This is the upright pivot between a castor's fork and a mower's chassis: it swivels freely, and drops 6 mm when the mower is lifted, so that a 6 x 3 mm magnet on its top leaves a sensor. Taking heights from the fork's top face, the fork has a 7.938 mm hole 23 mm deep, the chassis has two plain bushes of 8 mm bore whose outer flange faces lie at 2 and 34 mm, and a rubber cap closes the space at 46.6 mm. At the wheel's axle, 63 mm below the datum and 18 mm behind the stem, it must take 93 N upward, or 130 N rearward with 16 N upward; a hard kerb may give more, and the grass is wet; 40,000 a year.

Wet grass and 40,000 a year point to stainless wire, cold headed. The stem is 59 mm long. Its lower 16 mm are 8 mm thick, and press into the fork's slightly smaller hole.

Above that a collar is upset, 12 mm across and 2 thick. It stands on the fork and carries the mower on the lower bush's flange. The shank is 7.94 mm, free in both bushes. A rolled groove for a clip lies 6 mm above the upper flange, which sets the drop. The stem ends at 43 mm, so the magnet glued on top stays 0.6 mm under the cap.

The 130 N load bends the shank most where it enters the lower bush: (130 x 65 + 16 x 18) / 49 = 178 MPa. That is under the yield of soft 304, about 205, but with little to spare, so a blow on a hard kerb must be tested.

The model, in CadQuery:

```python
"""Castor stem. Z is the height above the ground; the fork's top face, from which the brief counts, lies at z = 98."""

import cadquery as cq

CASTOR_DROP = 6
STEM_Z = (82, 141)
BUSH_Z = (101, 131)
COLLAR_Z = 98

CLIP_GROOVE, CLIP_T = 7, 0.9  # DIN 6799 7
STEM_CLIP_Z = BUSH_Z[1] + 1 + CASTOR_DROP
STEM_PROFILE = [(0, STEM_Z[0]), (3.4, STEM_Z[0]), (4, STEM_Z[0] + 1), (4, COLLAR_Z), (6, COLLAR_Z), (6, COLLAR_Z + 2), (3.97, COLLAR_Z + 2), (3.97, STEM_Z[1] - 0.5),
                (3.5, STEM_Z[1]), (0, STEM_Z[1])]

pin = cq.Workplane("XZ").polyline(STEM_PROFILE).close().revolve(360, (0, 0), (0, 1))
groove = (
    cq.Workplane("XY", origin=(0, 0, STEM_CLIP_Z))
    .circle(5)
    .circle(CLIP_GROOVE / 2)
    .extrude(CLIP_T + 0.05)
)

result = pin.cut(groove)
```
